Rear half of a toy robot's body and head, closing on a front half at a flat seam. Datum: hip line in the seam, y up, z back, in mm.
- Seam outline: 28 wide at y 5, 31.6 at y 55; head 21.4 at y 66.
- Leg stubs: diameter 5.6, x ±12.5, y 0, z 8.5–10.5; before them the legs' hubs, diameter 9.4, z 0–8.5.
- Upright arm pivots at x ±21, z 0: diameter 3.2 at y 43–45, 2.5 at y 50.4–55.2. Arm tails swing between.
- Clockwork plate: 24 × 44, centre y 29.2, z 0–1.1; parts behind reach z 9.2. Winding reaction 45 mN·m.
- Winding shaft, 2 mm, leaves at y 39.5; key from z 11. The motor's boss round it, 4.1 across, ends at z 9.2 and must be kept in. Second shaft at y 27 needs rear access, for an anvil and for a pin 3.4 below it that sets the shaft's angle.
- Slide bar: underside y 49.8, z 5.8–9.1, shoulders x ±6.4, ±12.9. Its ends, y 48.3–52.2, z 4–9.1, run out at the sides to x ±19.9. Stop it 2.3 either way, against 56 N.
- Front half: screw hole 2.4 at y 1.5, with a socket 4.5 across and 1.4 deep at the seam; pilot 1.8 at y 66, in a spigot 4.4 across that stands 1.2 past the seam. Screws 2.2 × 8, head 4.2.
- 500,000 a year.

A thin, coloured shell with many seats at this volume means injection moulding, in ABS. Most walls are 1.2 mm. Everything opens toward the seam or the back, so the mould pulls straight.

The legs run in 1.8 mm lugs with 5.8 mm bores. Each shoulder lug is split by the seam, so the arm is laid in. Between the lugs the side is open for the arm's tail and the slide bar's end.

Ribs reach 1.2 mm in under the clockwork's plate and hold its edge against the winding torque. The rear wall's 2.8 mm hole lets the winding shaft out, and its rim covers the motor's rear boss. A slot at y 27 admits a tool to the second shaft.

Two ledges, 1.9 by 2.4 mm, carry the slide bar and stand between its shoulders as stops. At 56 N, shared, they see about 33 MPa. If only one bears they would yield, so this needs a test.

A round register at each screw lines up the halves.

The part in FreeCAD (millimetres):

```python
"""Torso back. z runs back from the seam. A register at each of the two screws sets it to the front."""

import math
import FreeCAD as App
import Part
from FreeCAD import Vector

DRAFT, SLIGHT_DRAFT = 1, 0.6
WALL = 1.2
PLAY = 0.2  # of a pivot, across and along
REGISTER_PLAY = 0.1
ROOT_R = 0.4  # inside corners of shells
LEAD_IN, SMALL_LEAD_IN = 0.3, 0.2
SHANK_D = 2.5
EYE_D = SHANK_D + PLAY
PAN_HEAD_D = 4.2
PAN_PILOT_D = 1.75
PAN_HOLE_D = 2.4
TORSO_BOTTOM, TORSO_TOP, HALF_DEPTH = 5, 55, 10.5
HALF_WAIST, HALF_CHEST, TORSO_EDGE_R = 14, 15.8, 1.5
FLOOR = 1.8
HEAD_Y, HEAD_R, NECK_R = 66, 10.7, 5.5
HIP_X, HIP_LUG_R, HIP_LUG_T, HIP_NECK_W = 12.5, 5.3, 1.8, 3.5
HIP_RELIEF = (5.75, 5.25)  # underside over the leg hubs, at the seam and at the lugs
CROTCH_Y = 1.5
CROTCH_R = 4
CROTCH_BACK = 5.5
SHOULDER_X, SHOULDER_R, SHOULDER_T, SHOULDER_ROOT = 21, 3.3, 2.5, 8.5
SHOULDER_LUGS = (42.3, 52.5)  # their undersides
SIDE_Z = 16
SIDE_R = 3.7
REGISTER_D, REGISTER_L, HEAD_BOSS_D, HEAD_SCREW_Z, KEYHOLE_D = 4.4, 1.2, 6.6, 2.6, 2.8
RIB_T, RIB_X, RIB_YS, SEAT_W = 1, 4.5, (18, 35), 1.2  # motor cradle
ANVIL_SLOT_W = 2.6  # an anvil here backs the second shaft while a part is pressed onto its front end, and a pin beside it sets the shaft's angle
JOURNAL_D = 5.6
DISC_Y = 27
STUB_D = 3.2
TONGUE_PIN_D = 3.2
ECCENTRIC_D = 8.6
CLOCK_AT = 3.4
SLIDER_SPAN, SLIDER_BACK, SLIDER_T, SLIDER_TOP, SLIDER_H, SLIDER_STROKE = 32.8, 9.1, 3.3, 53.3, 3.5, 2.3
JAW_W = 1.8
PRONG_ROOT_W = 2
PRONG_X, NOTCH_X = (ECCENTRIC_D + PLAY) / 2, [(SLIDER_SPAN + side * (TONGUE_PIN_D + PLAY)) / 2 for side in (-1, 1)]
LEDGE_FROM, LEDGE_TO, LEDGE_H = PRONG_X + PRONG_ROOT_W + SLIDER_STROKE, NOTCH_X[0] - JAW_W - SLIDER_STROKE, 2.4
KEY_Y = 39.5
CASE_W = 24
CASE_H = 44
CASE_Y = 29.2
DIVIDER_T = 1.1
CRADLE_PLAY = 0.1


def polar(r, angle, origin=(0, 0)):
    return (origin[0] + r * math.cos(math.radians(angle)), origin[1] + r * math.sin(math.radians(angle)))


def bearing(a, b):
    return math.degrees(math.atan2(b[1] - a[1], b[0] - a[0]))


ARBOR_AT = (0, KEY_Y)


def rectangle(x1, x2, y1, y2):
    return [(x1, y1), (x2, y1), (x2, y2), (x1, y2)]


def drafted(points, height, taper, start=0):
    """A prism along z on a convex outline, given counterclockwise, narrowing by taper."""
    inset = height * math.tan(math.radians(taper))
    low = [Vector(x, y, start) for x, y in points]
    high = []
    for before, corner, after in zip(low[-1:] + low[:-1], low, low[1:] + low[:1]):
        n1, n2 = [Vector(a.y - b.y, b.x - a.x, 0).normalize() for a, b in ((before, corner), (corner, after))]
        high.append(corner + (n1 + n2) * (inset / (1 + n1.dot(n2))) + Vector(0, 0, height))
    rings = [low[::-1], high] + [[low[i - 1], low[i], high[i], high[i - 1]] for i in range(len(low))]
    faces = [Part.Face(Part.makePolygon(ring + ring[:1])) for ring in rings]
    return Part.makeSolid(Part.makeShell(faces))


def pin(at, d, start, end, mouth=0, draft=0):
    """A round pin or hole along z, narrowing by draft; mouth flares it at its start, or chamfers its far end if negative."""
    r, way = d / 2, 1 if end > start else -1
    far = r - abs(end - start) * math.tan(math.radians(draft))
    side = [(r + mouth, start), (r, start + way * mouth), (far, end)] if mouth > 0 else [(r, start), (far, end + way * mouth), (far + mouth, end)]
    points = [Vector(at[0] + x, at[1], z) for x, z in [(0, start), *dict.fromkeys(side), (0, end)]]
    profile = Part.Face(Part.makePolygon(points + points[:1]))
    return profile.revolve(Vector(at[0], at[1], 0), Vector(0, 0, 1), 360)


def torso_outline(inset=0, floor=0):
    lean = (HALF_CHEST - HALF_WAIST) / (TORSO_TOP - TORSO_BOTTOM)
    side = [(HALF_WAIST + lean * (y - TORSO_BOTTOM) - inset, y) for y in (TORSO_BOTTOM + floor, TORSO_TOP - inset)]
    return side + [(-x, y) for x, y in reversed(side)]


def head_half(inset=0):
    r, neck_r = HEAD_R - inset, NECK_R - inset
    bottom = Vector(0, TORSO_TOP - HEAD_R / 2, 0)
    top = Vector(0, HEAD_Y + r, 0)
    neck = Vector(-neck_r, HEAD_Y - math.sqrt(r ** 2 - neck_r ** 2), 0)
    profile = Part.Wire([
        Part.LineSegment(top, bottom).toShape(),
        Part.LineSegment(bottom, Vector(-neck_r, bottom.y, 0)).toShape(),
        Part.LineSegment(Vector(-neck_r, bottom.y, 0), neck).toShape(),
        Part.Arc(neck, Vector(-r, HEAD_Y, 0), top).toShape(),
    ])
    return Part.Face(profile).revolve(Vector(0, 0, 0), Vector(0, 1, 0), 180)


def torso_room(wall=WALL, floor=FLOOR):
    depth = HALF_DEPTH - wall
    room = drafted(torso_outline(wall, floor), depth, DRAFT)
    room = room.makeFillet(ROOT_R, [e for e in room.Edges if e.CenterOfMass.z > depth - 0.01])
    return room.fuse(head_half(wall))


def tangent(point, centre, r, side):
    """Where a line from the point touches the circle."""
    return polar(r, bearing(centre, point) + side * math.degrees(math.acos(r / math.dist(point, centre))), centre)


def lug(plan, bottom, top, draft):
    """A level lug: its plan in x and z, and its faces drafted from the seam."""
    part = plan.extrude(Vector(0, TORSO_TOP + 1, 0))
    return part.common(drafted(rectangle(0, 30, bottom, top), SIDE_Z + SIDE_R + 1, draft))


def shoulder_plan():
    root, centre = (HALF_WAIST + 1, SHOULDER_ROOT), (SHOULDER_X, 0)
    touch = tangent(root, centre, SHOULDER_R, -1)
    middle = polar(SHOULDER_R, bearing(centre, touch) / 2, centre)
    points = [Vector(x, 0, z) for x, z in (touch, root, (root[0], 0), (SHOULDER_X + SHOULDER_R, 0))]
    arc = Part.Arc(points[-1], Vector(middle[0], 0, middle[1]), points[0])
    return Part.Face(Part.Wire(Part.makePolygon(points).Edges + [arc.toShape()]))


def upright_hole(x, z, d, bottom, top):
    return Part.makeCylinder(d / 2, top - bottom, Vector(x, bottom, z), Vector(0, 1, 0))


def shoulder_bores():
    """The lower lug takes the arm's stub, and the upper one the shank of the screw."""
    return [upright_hole(SHOULDER_X, 0, d, y - PLAY, y + SHOULDER_T + PLAY) for d, y in zip((STUB_D + PLAY, EYE_D), SHOULDER_LUGS)]


def hip_relief(reach=HIP_X + HIP_LUG_R + 2):
    """The room for one leg's hub, between the seam and its lug."""
    top, slope = HALF_DEPTH - HIP_LUG_T, HIP_RELIEF[0] - HIP_RELIEF[1]
    inner, low = CROTCH_R + 1, -HIP_LUG_R - 2
    return drafted(rectangle(inner, reach, low, HIP_RELIEF[0]), top, math.degrees(math.atan2(slope, top)))


def both_sides(shape):
    return [shape, shape.mirror(Vector(0, 0, 0), Vector(1, 0, 0))]


def case_outline(inset=0):
    x, y = CASE_W / 2 - inset, CASE_H / 2 - inset
    return rectangle(-x, x, CASE_Y - y, CASE_Y + y)


def cradle():
    """Ribs from the walls to the motor; they reach in under its plate, and leave the top free for the slider."""
    grid = [rectangle(-HALF_CHEST, HALF_CHEST, y - RIB_T / 2, y + RIB_T / 2) for y in RIB_YS]
    grid += [rectangle(x - RIB_T / 2, x + RIB_T / 2, 0, CASE_Y) for x in (-RIB_X, RIB_X)]
    ribs = [drafted(outline, HALF_DEPTH, -SLIGHT_DRAFT) for outline in grid]
    ribs = ribs[0].fuse(ribs[1:])
    ribs = ribs.common(drafted(torso_outline(WALL / 2, FLOOR / 2), HALF_DEPTH - WALL / 2, DRAFT))
    ribs = ribs.cut(drafted(case_outline(-CRADLE_PLAY), DIVIDER_T, SLIGHT_DRAFT))
    return ribs.cut(drafted(case_outline(SEAT_W), HALF_DEPTH, SLIGHT_DRAFT))


def head_boss(d, start):
    boss = pin((0, HEAD_Y), d, start, HEAD_R, draft=-SLIGHT_DRAFT)
    return boss.common(Part.makeSphere(HEAD_R - WALL / 2, Vector(0, HEAD_Y, 0)))


def head_recess():
    return pin((0, HEAD_Y), PAN_HEAD_D + 2 * PLAY, HEAD_SCREW_Z, HEAD_R + 1, draft=-SLIGHT_DRAFT)


def shoulder_block():
    """From the middle of one shoulder lug to the middle of the other."""
    return lug(shoulder_plan(), *(y + SHOULDER_T / 2 for y in SHOULDER_LUGS), DRAFT)


def tongue_gap():
    """The back is open between the shoulder lugs, for the slider and the arm's tail, and drafted toward the seam."""
    bottom, top, inner, outer = SHOULDER_LUGS[0] + SHOULDER_T, SHOULDER_LUGS[1], HALF_WAIST - 1, SHOULDER_X + SHOULDER_R + 1
    return drafted(rectangle(inner, outer, bottom, top), HALF_DEPTH - WALL, SLIGHT_DRAFT)


def crotch_outline(inset=0, z=0):
    r, top = CROTCH_R - inset, TORSO_BOTTOM + 1 - inset
    points = [Vector(r, CROTCH_Y, z), Vector(r, top, z), Vector(-r, top, z), Vector(-r, CROTCH_Y, z)]
    arc = Part.Arc(points[-1], Vector(0, CROTCH_Y - r, z), points[0])
    return Part.Wire(Part.makePolygon(points).Edges + [arc.toShape()])


def torso_half():
    """What front and back have in common: shell, head, shoulder lugs and hip lugs."""
    half = drafted(torso_outline(), HALF_DEPTH, DRAFT)
    sides = [e for e in half.Edges if e.CenterOfMass.z > HALF_DEPTH - 0.01 and e.Length > 2 * HALF_CHEST + 1]
    half = half.makeFillet(TORSO_EDGE_R, sides)
    half = half.fuse(head_half())
    lugs = []
    for bottom in SHOULDER_LUGS:
        lugs += both_sides(lug(shoulder_plan(), bottom, bottom + SHOULDER_T, DRAFT))
    hip_z = HALF_DEPTH - HIP_LUG_T
    hip_lug = Part.makeCylinder(HIP_LUG_R, HIP_LUG_T, Vector(HIP_X, 0, hip_z))
    hip_lug = hip_lug.fuse(Part.makeBox(HIP_NECK_W, HIP_LUG_R + 1, HIP_LUG_T, Vector(HIP_X - HIP_NECK_W, 0, hip_z)))
    half = half.fuse(lugs + both_sides(hip_lug.removeSplitter())).removeSplitter()
    half = half.cut(torso_room())
    half = half.cut(both_sides(hip_relief()))
    half = half.cut(both_sides(pin((HIP_X, 0), JOURNAL_D + PLAY, hip_z, HALF_DEPTH)))
    for bore in shoulder_bores():
        half = half.cut(both_sides(bore))
    return half.removeSplitter()


back = torso_half()
crotch_inset = CROTCH_BACK * math.tan(math.radians(DRAFT))
crotch = Part.makeLoft([crotch_outline(), crotch_outline(crotch_inset, CROTCH_BACK)], True, True)
back = back.fuse(crotch)
back = back.fuse(pin((0, CROTCH_Y), REGISTER_D, 0, -REGISTER_L, -LEAD_IN))
back = back.cut(pin((0, CROTCH_Y), PAN_PILOT_D + 0.05, -REGISTER_L, CROTCH_BACK, LEAD_IN, SLIGHT_DRAFT))
back = back.fuse(head_boss(HEAD_BOSS_D, 0)).removeSplitter()
back = back.cut([head_recess(), pin((0, HEAD_Y), PAN_HOLE_D, 0, HEAD_SCREW_Z)])
back = back.cut(pin((0, HEAD_Y), REGISTER_D + REGISTER_PLAY, 0, REGISTER_L, SMALL_LEAD_IN))
back = back.fuse(both_sides(shoulder_block())).removeSplitter()
for room in (tongue_gap(), *shoulder_bores()):
    back = back.cut(both_sides(room))
back = back.fuse(cradle())

# ledges that carry the slider, and end its stroke
ledge_top = SLIDER_TOP - SLIDER_H - PLAY
ledge = drafted(rectangle(LEDGE_FROM, LEDGE_TO, ledge_top - LEDGE_H, ledge_top), SLIDER_T + 2 * PLAY, -SLIGHT_DRAFT, SLIDER_BACK - SLIDER_T)
back = back.fuse(both_sides(ledge)).removeSplitter()

slot_r, slot_z = ANVIL_SLOT_W / 2, HALF_DEPTH - WALL
slot_from, slot_to = DISC_Y - CLOCK_AT, DISC_Y
slot = Part.Wire([
    Part.LineSegment(Vector(slot_r, slot_from, slot_z), Vector(slot_r, slot_to, slot_z)).toShape(),
    Part.Arc(Vector(slot_r, slot_to, slot_z), Vector(0, slot_to + slot_r, slot_z), Vector(-slot_r, slot_to, slot_z)).toShape(),
    Part.LineSegment(Vector(-slot_r, slot_to, slot_z), Vector(-slot_r, slot_from, slot_z)).toShape(),
    Part.Arc(Vector(-slot_r, slot_from, slot_z), Vector(0, slot_from - slot_r, slot_z), Vector(slot_r, slot_from, slot_z)).toShape(),
])
back = back.cut(Part.Face(slot).extrude(Vector(0, 0, WALL)))
back = back.cut(pin(ARBOR_AT, KEYHOLE_D, HALF_DEPTH - WALL, HALF_DEPTH, LEAD_IN))  # its rim keeps the motor's rear boss in

result = back.removeSplitter()
Part.show(result)
```
